In a connector whose cable leaves sideways, this piece fixes three 2.4 mm cores as they turn and carries a 60 N pull and a 0.25 Nm twist from the cable's polyurethane jacket into a soft PVC body, moving 2 mm at most. With the connector's mating face and centreline as datum, it starts behind a hard 21.2 x 11.4 mm plate at 23.0 mm deep; the 6.8 mm jacket lies square to the centreline at 30 mm deep and begins 6 mm out from it. With the earth contact's side up, the live core leaves the plate 7 mm from the centreline on the cable's side and the neutral core 7 mm on the other, both 1.57 mm above it; the earth core leaves in the middle, 1.57 mm below. Three notches, 1.6 mm wide, cut the plate's rim to 3.85 mm from the centreline: two above, 6 mm to each side, and one below in the middle. The body round it is 24 mm wide and 18 mm high and ends at 39 mm deep, and its first flexing slot opens 13.9 mm out; PVC may not bond to the jacket, and 200,000 connectors are made each year for dry rooms.

Fusing to the jacket is the sure way to hold it, so the piece is moulded in polyurethane over the cores and the jacket's end. It covers the jacket from 6 to 13 mm out. That is 150 mm², stressed to 0.4 MPa by the pull and 0.5 MPa by the twist.

- **Block:** 12.5 mm deep, 19.6 mm wide and 9.2 mm high. It encloses the turning cores and leaves the PVC 3.5 mm behind and 2.2 mm at the sides.
- **Shoulder:** the cable leaves through an 8.8 mm round neck. The flat face round the neck, about 54 mm², bears on the body under a pull: 60 / 54 = 1.1 MPa. The block's flat sides take the twist.
- **Neck length:** it ends 13 mm out, 0.9 mm short of the first slot, so the relief can still flex.
- **Tool:** it parts through the cable's axis, with 1 degree of draft each way. Its halves reach into the plate's three notches and shut them, since the block overlaps each by 0.75 mm.

The part in OpenSCAD (millimetres):

```openscad
// Connector inner mould. It fuses with the jacket, and its shoulder bears on the body under a pull.

$fn = 96;
eps = 0.01;

DRAFT = 1;
POLE_PITCH = 14;
EARTH_OFFSET = 4;
POLE_Y = POLE_PITCH / 2;
POLE_Z = EARTH_OFFSET / 2;
// poles are listed as live, neutral, earth
PLUG_POLES = [[POLE_Y, -POLE_Z], [-POLE_Y, -POLE_Z], [0, POLE_Z]];
CONNECTOR_POLES = [for (pole = PLUG_POLES) [-pole[0], pole[1]]];
CABLE_D = 6.8;
CORE_D = 2.4;  // 0.6 of insulation
CORE_R = 1.45;
CORE_ANGLES = [90, 210, 330];  // seen at the connector; the cores lie untwisted
WIRE_T = 0.46;
CONNECTOR_RELIEF = [11, 32.5, 16, 15];
EXIT_X = 30;
FLOOR_Z = -3.8;
BARREL_Z = FLOOR_Z + WIRE_T / 2;
HOLDER_X = 21.4;
HOLDER_T = 1.6;
HOLDER_END = HOLDER_X + HOLDER_T;
INNER_END = 35.5;
INNER_W = 19.6;
INNER_H = 9.2;
INNER_R = 4;
NECK_D = 8.8;
NECK_END = 13;
ANCHOR_L = 7;  // jacket inside this piece
CLAMP_L = 14;  // cable drawn on beyond the body's flex relief
CONNECTOR_JACKET_Y = NECK_END - ANCHOR_L;
CONNECTOR_LOOPS = [
    [[[25.3, -4.7, 1.8], [0, 1, 0.2]], [[27.6, -2.4, 2.4], [1, 0, 0]]],
    [[[28.7, 2, 0.8], [0, -1, -0.3]]],
    [[[29.5, 4, -2.4], [1, 0, 0]], [[33, 0.5, -1.8], [0, -1, 0.2]]],
];
// where the cores leave their crimps, at the plate's front
CRIMPS = [
    for (pole = CONNECTOR_POLES)
        [HOLDER_X, pole[0], pole[1] > 0 ? pole[1] + BARREL_Z : pole[1] - BARREL_Z]
];

function unit(v) = v / norm(v);

// A round bar along the cable's exit, towards -Y.
module rod(start, end, diameter) {
    translate([EXIT_X, -start, 0])
        rotate([90, 0, 0])
            cylinder(h = end - start, d = diameter);
}

// Places and directions along an arc that leaves its start in a given direction.
function tangent_arc(start, leave, end) =
    let (
        chord = end - start,
        half = acos(leave * unit(chord)),
        radius = norm(chord) / (2 * sin(half)),
        inward = unit(chord - leave * (chord * leave)),
        steps = max(8, ceil(2 * half * $fn / 360))  // long, shallow arcs need several too
    )
    [
        for (i = [1:steps])
            let (a = 2 * half * i / steps)
            [
                start + radius * (sin(a) * leave + (1 - cos(a)) * inward),
                cos(a) * leave + sin(a) * inward
            ]
    ];

// Two tangent arcs, from one place and direction to the next.
function bridge(from, to) =
    let (
        start = from[0],
        leave = from[1],
        end = to[0],
        arrive = to[1],
        chord = end - start,
        ahead = chord * (leave + arrive),
        arm = chord * chord / (ahead + sqrt(ahead * ahead + 2 * (1 - leave * arrive) * (chord * chord))),
        middle = (start + end + (leave - arrive) * arm) / 2
    )
    concat(
        tangent_arc(start, leave, middle),
        tangent_arc(middle, unit(end - arrive * arm - middle), end)
    );

// A round bar through the places, longer by eps at both ends.
module swept(places, diameter) {
    first = places[0];
    last = places[len(places) - 1];
    path = concat(
        [[first[0] - eps * first[1], first[1]], first],
        [for (i = [0:len(places) - 2]) each bridge(places[i], places[i + 1])],
        [[last[0] + eps * last[1], last[1]]]
    );
    n = $fn;
    rings = len(path);
    points = [
        for (station = path)
            let (
                u = unit(cross(station[1], [0, 0, 1])),
                v = cross(station[1], u)
            )
            for (i = [0:n - 1])
                station[0] + diameter / 2 * (cos(360 * i / n) * u + sin(360 * i / n) * v)
    ];
    sides = [
        for (k = [0:rings - 2], i = [0:n - 1])
            let (
                a = k * n + i,
                b = k * n + (i + 1) % n
            )
            each [[a, a + n, b + n], [a, b + n, b]]
    ];
    polyhedron(
        points = points,
        faces = concat(
            [[for (i = [0:n - 1]) i]],
            sides,
            [[for (i = [n - 1:-1:0]) (rings - 1) * n + i]]
        ),
        convexity = 6
    );
}

// Places and directions of a core, from behind its crimp into the cut end of the jacket.
function connector_fan(pole) =
    let (
        angle = CORE_ANGLES[pole],
        start = CRIMPS[pole] + [HOLDER_T, 0, 0],
        end = [EXIT_X + CORE_R * cos(angle), -CONNECTOR_JACKET_Y, CORE_R * sin(angle)]
    )
    concat(
        [[start, [1, 0, 0]]],
        [for (place = CONNECTOR_LOOPS[pole]) [place[0], unit(place[1])]],
        [[end, [0, -1, 0]]]
    );

module connector_cable() {
    rod(CONNECTOR_JACKET_Y, CONNECTOR_RELIEF[1] + CLAMP_L, CABLE_D);
}

module inner_profile() {
    hull() {
        polygon([[0, -INNER_W / 2], [INNER_END, -INNER_W / 2], [0, INNER_W / 2]]);
        translate([INNER_END - INNER_R, INNER_W / 2 - INNER_R])
            circle(r = INNER_R);
    }
}

module connector_inner_shape() {
    intersection() {
        // widest at the parting plane, drafted both ways
        hull() {
            linear_extrude(height = eps, center = true)
                inner_profile();
            for (side = [0, 1])
                mirror([0, 0, side])
                    translate([0, 0, INNER_H / 2 - eps])
                        linear_extrude(height = eps)
                            offset(delta = -INNER_H / 2 * tan(DRAFT))
                                inner_profile();
        }
        // beyond the holder
        translate([HOLDER_END, -INNER_W, -INNER_H])
            cube([INNER_END, 2 * INNER_W, 2 * INNER_H]);
    }
    rod(0, NECK_END, NECK_D);
}

difference() {
    connector_inner_shape();
    for (pole = [0:len(CONNECTOR_POLES) - 1])
        swept(connector_fan(pole), CORE_D);
    connector_cable();
}
```
